- Guides the main compression spring of a fused switch and passes its force to the actuating plate.
- Datum: the centre of the stud on that plate, a 6 mm journal 2.48 mm long.
- The far end slides through a fixed seat, 2.28 mm thick, in a slot 2.9 × 10.6 mm. Stud to seat centre is 92.7 mm at OFF and 72 mm at dead centre. At OFF the rod leans 16° to the seat's normal, the most in service.
- Spring: 2 mm wire, 14 mm outside, 10 mm inside, free length 58 mm, 7.7 N/mm. It must push with 31 N at OFF; allow for 190 N at dead centre.
- Room: at dead centre the stud lies 67 mm behind the door's inner face, and the rod points toward the door at 54° to the face's normal.
- It must not leave the seat at any point of the stroke.
- Greased, indoors, 10,000 operations. 2,000 a year.

A flat strip can be both guide and thrust piece, so I cut the rod by laser from 2.28 mm S235, with no bends, and zinc plate it.

Its tongue is 9 mm wide. Across the corners that is 9.3 mm, inside the spring's 10 mm bore, and at 16° of lean it takes up 10.0 mm of the seat's 10.6 mm slot.

The body is 14 mm wide, as wide as the spring, and its shoulders carry the end coil. Their place follows from the preload: 31 / 7.7 = 4 mm of compression leaves the spring 54 mm long. The seat's half thickness takes another 1.2 mm along the leaning rod, so the shoulders stand 92.7 − 54 − 1.2 = 37.5 mm from the stud.

The 54 mm are measured on the spring's axis. At OFF the lean makes the spring's near edge 2 mm shorter than that. With the 54 mm measured at this edge, the shoulders would stand at 35.5 mm; on its axis the spring would be 56 mm long and push with about 2 × 7.7 = 15 N, half of the 31 N it must give. At dead centre the spring is then 72 − 1.1 − 37.5 = 33.4 mm long and pushes with 24.6 × 7.7 = 189 N, within the 190 N allowed for.

The tongue ends 99.7 mm from the stud. At OFF it still reaches 7 mm past the seat's centre, and at dead centre it stays clear of the door.

The spring pushes the rod onto its stud, so the sides of the 6.2 mm hole carry next to nothing. The stress is highest where the 2 mm wire sits on the two shoulders: 190 / (2 × 2 × 2.28) = 21 MPa, so mild steel is enough.

CAD program (OpenSCAD, mm):

```openscad
// Spring rod.

$fn = 96;

// (y, z) of a point that has swung toward the door from upright about the actuating plate's axis.
function swing(radius, angle) = [-radius * sin(angle), radius * cos(angle)];

PLATE = 2.28;
PLAY = 0.2;
JOURNAL_D = 6;
DEAD_CENTRE = 67;
SEAT_ANGLE = 144;
SEAT_RADIUS = 100;
CRANK_RADIUS = 28;
TONGUE = 9;
CRANK = swing(CRANK_RADIUS, SEAT_ANGLE + DEAD_CENTRE);
SEAT = swing(SEAT_RADIUS, SEAT_ANGLE);
ROD_SPAN = norm(SEAT - CRANK);
ROD_ANGLE = atan2(CRANK[0] - SEAT[0], SEAT[1] - CRANK[1]);
MAIN_SPRING_OUTER = 14;
MAIN_SPRING_FITTED_LENGTH = 54;  // the spring gives 31 N at this length
ROD_LEAN = SEAT_ANGLE - ROD_ANGLE;
ROD_SHOULDER = ROD_SPAN - PLATE / 2 / cos(ROD_LEAN) - MAIN_SPRING_FITTED_LENGTH;  // measured on the spring's axis

half = MAIN_SPRING_OUTER / 2;
end = ROD_SPAN + 7;
foot_r = 6;
tip_r = 3;
eps = 0.01;

// The wide part, from the journal up to the spring's shoulder.
module body() {
    hull() {
        for (side = [-1, 1])
            translate([side * (half - foot_r), foot_r - half])
                circle(r = foot_r);
        translate([-half, 0])
            square([2 * half, ROD_SHOULDER]);
    }
}

// The narrow part that runs inside the spring.
module tongue() {
    hull() {
        for (side = [-1, 1])
            translate([side * (TONGUE / 2 - tip_r), end - tip_r])
                circle(r = tip_r);
        translate([-TONGUE / 2, ROD_SHOULDER - 1])
            square([TONGUE, 2]);
    }
}

module rod() {
    rotate([90, 0, 90])
        difference() {
            linear_extrude(height = PLATE)
                union() {
                    body();
                    tongue();
                }
            translate([0, 0, -eps])
                cylinder(d = JOURNAL_D + PLAY, h = PLATE + 2 * eps);
        }
}

rod();
```
